- Two of these gears carry the drive on to the two brush rollers of a robot vacuum cleaner: 600,000 a year.
- Datum: gear case's floor; the lid is 10.2 mm above it. Each gear turns on a fixed 2 mm steel pin.
- All mates have module 0.8 and acetal teeth between 4.9 and 9.9 mm height, except where the two idlers meet.
- The front one meets a 12-tooth driver (shift +0.3) at 14.64 mm, a 22-tooth roller gear at 18.4 mm and the rear one at 19.2 mm. The rear one also meets a 33-tooth gear at 22.8 mm.
- Below the teeth, on the driver's axis, a 24.7 mm gear turns up to 4.0 mm height. Round the 22-tooth gear's axis a fixed collar, 16.4 mm across, rises to 4.6 mm.
- Torque on the front one: 52 mN m, 2.8 times as much in a jam.

The distances call for 24 teeth without shift, and the same gear then serves in both places. Nylon is chosen because most of its mates are acetal, and unlike plastics wear each other less.

The teeth fill the height from 4.9 to 9.9 mm. They cannot go lower: with a tip radius of 10.4 mm they pass over both the collar and the larger gear. The tooth load is 52 / 9.6 = 5.4 N, or 15 N in a jam, spread over 5 mm of width.

Below the teeth only a slim hub goes on down, to 0.3 mm above the floor. The neighbouring gear leaves 14.64 − 12.35 = 2.29 mm from the pin's axis, so the hub is 4 mm across and clears it by 0.29 mm. It lengthens the 2.12 mm bore to 9.6 mm, and that stops the gear from rocking. The upper face is cored 3 mm deep, leaving a 2 mm web.

CAD program (CadQuery, mm):

```python
"""Idler."""

import math
import cadquery as cq

DRAFT = 0.6
WALL = 2
PLAY = 0.12  # a steel pin that turns in plastic
LEAD_IN = 0.3  # chamfer at the mouth of a seat or bearing
HEAD_X = (-86, 89.5)
HEAD_MODULE = 0.8
IDLER_TEETH = 24
CASE_STEP, CASE_SPLIT = -92.9, -98.2


def gear(plan, module, teeth, shift=0):
    """Involute spur teeth, 20 degrees, each thinned for backlash; the first lies on +x."""
    pitch, angle = module * teeth / 2, math.radians(20)
    base, tip, root = pitch * math.cos(angle), pitch + module * (1 + shift), pitch - module * (1.25 - shift)
    low = max(base, root)
    middle = (low + tip) / 2

    def involute(r):
        a = math.acos(min(base / r, 1))
        return math.tan(a) - a

    def half(r):
        return (math.pi / 2 + 2 * shift * math.tan(angle) - 0.12) / teeth + involute(pitch) - involute(r)

    def at(r, side, k):
        a = 2 * math.pi * k / teeth + side * half(r)
        return r * math.cos(a), r * math.sin(a)

    plan = plan.moveTo(*at(root, -1, 0))
    for k in range(teeth):
        if k > 0:
            plan = plan.lineTo(*at(root, -1, k))
        if low > root:
            plan = plan.lineTo(*at(low, -1, k))
        plan = (
            plan.threePointArc(at(middle, -1, k), at(tip, -1, k))
            .lineTo(*at(tip, 1, k))
            .threePointArc(at(middle, 1, k), at(low, 1, k))
        )
        if low > root:
            plan = plan.lineTo(*at(root, 1, k))
    return plan.close()


CASE_FLOOR = HEAD_X[0] - WALL
STEP, STACK = CASE_FLOOR - CASE_STEP, CASE_FLOOR - CASE_SPLIT - 0.3  # from the case's floor to the two faces of the roller gears

# the gear, cored to a web from its face at STACK
teeth = gear(cq.Workplane("XY", origin=(0, 0, STEP)), HEAD_MODULE, IDLER_TEETH).extrude(STACK - STEP)
core = (
    cq.Workplane("XY", origin=(0, 0, STEP + 2))
    .circle(HEAD_MODULE * (IDLER_TEETH - 8) / 2)
    .circle(5 / 2)
    .extrude(STACK - STEP - 2)
)
boss = cq.Workplane("XY", origin=(0, 0, STEP)).circle(4 / 2).extrude(0.3 - STEP, taper=DRAFT)

# a hole on the axis, with a lead-in at each end
result = (
    teeth.cut(core)
    .union(boss)
    .faces("<Z")
    .workplane(origin=(0, 0, 0.3))
    .hole(2 + PLAY)
    .edges(cq.selectors.RadiusNthSelector(0))
    .chamfer(LEAD_IN)
)
```
